Each jaw of an underwater gripper hangs on a toothed bar that a central pinion drives. The pinion has 20 teeth of module 1.5, from z 0.3 to 9.5. Its axis is x = y = 0, and z = 0 is the guide's top face.

Your bar slides along x in a channel from y 17.95 to 32.05, with its floor at z −6. The guide is 190 long, centred on the pinion. A rail covers the channel from y 27.1 outward, at z 0. The jaw's slide lies on z 10, with M5 screws at x 30, 55 and 80, y 22.5, when shut.

Travel is 63.5 mm toward +x. A slot in the floor at y 22.5, 4.2 wide and 3.8 deep, ends at x 5.5 and should stop the opening stroke. Tooth force reaches 2.07 kN in a stall on a gripped load, and 4.13 kN at the end stop, where one bar can meet its slot's end before the other and take the pinion's whole torque; the jaw presses with 311 N at z 69 in work, and with the whole 2.07 kN in a stall on a load. It floods with fresh water. Four a year.

Wear, water and straightness pick the material. 17-4PH is milled soft, then aged to H900. A form cutter mills the tooth gaps one by one, as a hob would cut on into the full-height bar beyond the last gap. Ageing hardly distorts a long, thin bar, where quenching could bend it.

Eighteen tooth gaps cover the 63.5 mm stroke, with spare at both ends. In a stall the teeth see 2,070/(9.2 × 1.5 × 0.48) = 310 MPa. At the end stop it can be twice that, 620 MPa, about half of the aged steel's yield of 1,170.

A foot runs along the outer side, 5 wide and 5.9 high. It slides under the rail with 0.1 of play and keeps the jaw from tipping. The bar is 165 long, so 104.5 mm is still in the guide when the jaw is fully open. The grip's 311 N acts 64 mm above the middle of the tooth contact. Its 20 N m then puts about 0.2 kN on the ends of that length. In a stall on a load the jaw presses with 2.07 kN, which makes 132 N m and 1.3 kN. If only 10 mm of the foot carried that, its root would see 1,270 × 2.5/(10 × 5.9²/6) = 55 MPa, which is little for this steel.

Three M5 threads, 8.5 deep, take the slide. Under the far end, at x −60, a 4.1 mm hole takes a bonded 4 mm pin. It meets the slot's end after 63.5 mm. The pin is 4 × 8, of 420 stainless hardened to at least 460 HV. A stall there puts 4.13 kN on its 12.6 mm², which is 329 MPa in shear: a soft 316 pin yields at about 145, this one at about 700. The force acts about 1.75 mm below the bar, so it also bends the pin, with 4,130 × 1.75/6.28 = 1,150 MPa, just under the 1,200 or so at which it yields. The slot's end in the aluminium guide takes 4,130/(4 × 3.5) = 295 MPa, and yields in bearing at about 390.

CAD program (CadQuery, mm):

```python
"""Rack. x and y are the brief's; z is 218 more, so the guide's top face lies at z = 218 here."""

import math
import cadquery as cq

STOP_PIN = (4, 8)  # hardened 420 stainless: soft 316 would shear in a stall at the end stop
STOP_PROUD = 3.5
PITCH = {3: 0.5, 4: 0.7, 5: 0.8, 6: 1, 8: 1.25, 10: 1.5, 12: 1.75, 16: 2, 25: 1.5}
JAW_MODULE = 1.5
JAW_TEETH = 20
JAW_PLAY = 0.06
RACK_X, RACK_Y, RACK_Z, RACK_SCREWS = (-73, 92), (18, 27, 32), (212, 218, 228), (30, 55, 80)
RACK_GAPS, RACK_STOP = range(-15, 3), (-60, 22.5)

PINION_R = JAW_MODULE * JAW_TEETH / 2
hobbed = True

step, slope = math.pi * JAW_MODULE, math.tan(math.radians(20))
tip, root = PINION_R - JAW_MODULE, PINION_R + 1.25 * JAW_MODULE

rack = (
    cq.Workplane("YZ", origin=(RACK_X[0], 0, 0))
    .polyline([
        (RACK_Y[0], RACK_Z[0]),
        (RACK_Y[2], RACK_Z[0]),
        (RACK_Y[2], RACK_Z[1] - 0.1),
        (RACK_Y[1], RACK_Z[1] - 0.1),
        (RACK_Y[1], RACK_Z[2]),
        (tip, RACK_Z[2]),
        (tip, RACK_Z[1] + 0.3),
        (RACK_Y[0], RACK_Z[1] + 0.3),
    ])
    .close()
    .extrude(RACK_X[1] - RACK_X[0])
)

# blind M5 threads, drilled two pitches deeper
rack = (
    rack.faces(">Z")
    .workplane(origin=(0, 0, RACK_Z[2]))
    .pushPoints([(x, 22.5) for x in RACK_SCREWS])
    .cboreHole(5 - PITCH[5], 5, 8.5, 8.5 + 2 * PITCH[5])
)

# the pin is bonded in after hardening, and the guide's slot shuts it in
rack = (
    rack.faces("<Z")
    .workplane(origin=(*RACK_STOP, RACK_Z[0]))
    .hole(STOP_PIN[0] + 0.1, STOP_PIN[1] - STOP_PROUD)
)

if hobbed:  # cuts the tooth gaps
    gap = (
        cq.Workplane("XY", origin=(0, 0, RACK_Z[1]))
        .polyline([
            (side * (step / 4 + JAW_PLAY / 2 + (PINION_R - y) * slope), y)
            for side, y in ((-1, tip), (1, tip), (1, root), (-1, root))
        ])
        .close()
        .extrude(RACK_Z[2] - RACK_Z[1])
    )
    gaps = cq.Workplane("XY").pushPoints([(k * step, 0) for k in RACK_GAPS]).eachpoint(gap.val())
    rack = rack.cut(gaps)

result = rack
```
